- Decoration on the tail of a saucer-shaped toy drone: it should read as a gun turret, with a broad head and a wing to each side.
- It stands in a socket in soft foam, expanded polypropylene. Datum: the socket's floor, z up, x across the craft.
- Socket: round, 8.46 mm at the floor, opening by 0.5° a side. The foam's surface is 8.3 mm up at the axis and 6.5 mm up at x = ±5.8.
- A slot along x crosses the socket, its floor 5.5 mm up: 11.5 × 2.5 mm there, opening by 1° a side.
- The 75 g craft may be picked up by it: 0.74 N.
- Dry use, indoors and out; knocks.
- Moulds open straight, without side cores.
- 100,000 a year.

The head has to be wider than the socket, so it overhangs. As a piece of its own it still comes out of a straight mould, parted under the cap. ABS takes the knocks. Few glues hold on the foam's polypropylene, so the turret is set in a hot-melt made for polyolefins.

The round body tapers from 8.6 mm under the cap to 8.36 mm at its foot, following the socket with 0.05 mm a side. It is 15 mm tall in all, so its top stands 6.7 mm above the foam. A 6.4 mm bore from below leaves walls of 1.0 to 1.2 mm, close to the 1.2 mm cap, so the round body cools evenly between the ribs.

Two ribs, 11.6 mm across and 2.6 mm wide at the top, run down into the slot. They stop the turret from turning and back up the wings of the cap, which measures 14 × 9.4 mm. The cap's top has a ring groove 0.3 mm deep.

Solid ribs would be too thick: 2.6 mm against a cap and wall of 1.2 mm. They would cool last and leave sinks in the tops of the wings. So each rib has a groove up its middle, from its outer end in to the round wall and from its foot up to the cap: 1.2 mm wide at the cap, opening downward by 0.5° a side. That leaves two ribs of 0.7 mm at the cap and 0.5 mm at the foot, and their outer flanks fit the slot.

CAD program (CadQuery, mm):

```python
"""Turret."""

import math
import cadquery as cq

DRAFT = 1
TURRET_SEAT_Z = 29
TURRET_TOP_Z = 44
TURRET_D = 8.4
TURRET_CAP_L = 14
TURRET_CAP_T = 1.2
TURRET_RIB_X, TURRET_RIB_W, TURRET_RIB_Z = 5.8, 2.6, 34.5
TURRET_GROOVE_W = 1.2  # at the cap


def tan(angle):
    return math.tan(math.radians(angle))


def level(z):
    return cq.Workplane("XY", origin=(0, 0, z))


def stud(d, z0, z1, draft):
    """A round boss or hole, d across at z0, that narrows by the draft toward z1."""
    r0, r1 = d / 2, d / 2 - abs(z1 - z0) * tan(draft)
    if z1 < z0:
        r0, r1 = r1, r0
    return cq.Solid.makeCone(r0, r1, abs(z1 - z0), cq.Vector(0, 0, min(z0, z1)))


def turret_ribs():
    """The two buttresses under the cap's wings."""
    top = TURRET_TOP_Z - TURRET_CAP_T
    depth = top - TURRET_RIB_Z
    inset = depth * tan(DRAFT)
    wide = cq.Sketch().rect(2 * TURRET_RIB_X, TURRET_RIB_W).vertices().fillet(0.8)
    narrow = (
        cq.Sketch()
        .rect(2 * (TURRET_RIB_X - inset), TURRET_RIB_W - 2 * inset)
        .vertices()
        .fillet(0.8 - inset)
    )
    return (
        level(top - TURRET_SEAT_Z)
        .placeSketch(wide, narrow.moved(cq.Location(cq.Vector(0, 0, -depth))))
        .loft(ruled=True)
    )


def make_turret():
    """Sunk in the foam's socket, whose floor is z = 0 here and TURRET_SEAT_Z in the craft. Its cap overhangs, so it is a moulding of its own"""
    height, cap = TURRET_TOP_Z - TURRET_SEAT_Z, TURRET_CAP_T
    half = TURRET_GROOVE_W / 2 + (height - cap) * tan(0.5)  # the groove splits each rib, so that the wings don't sink
    groove = level(0).rect(TURRET_CAP_L, 2 * half).extrude(height, taper=0.5)
    wings = [
        (-TURRET_CAP_L / 2, -1),
        (0, -5),
        (TURRET_CAP_L / 2, -1),
        (TURRET_CAP_L / 2, 1),
        (0, 5),
        (-TURRET_CAP_L / 2, 1),
        (-TURRET_CAP_L / 2, -1),
    ]
    cap_outline = (
        cq.Sketch()
        .circle(TURRET_D / 2 + 0.6)
        .polygon(wings)
        .clean()
        .ellipse(TURRET_CAP_L / 2, TURRET_D / 2 + 0.5, mode="i")
    )
    return (
        turret_ribs()
        .cut(groove)
        .union(stud(TURRET_D + 0.2, height - cap, 0, 0.5))
        .union(level(height - cap).placeSketch(cap_outline).extrude(cap))
        .cut(level(height).circle(3.7).circle(3.1).extrude(-0.3))
        .cut(stud(TURRET_D - 2, 0, height - cap, 0.5))
    )


result = make_turret()
```
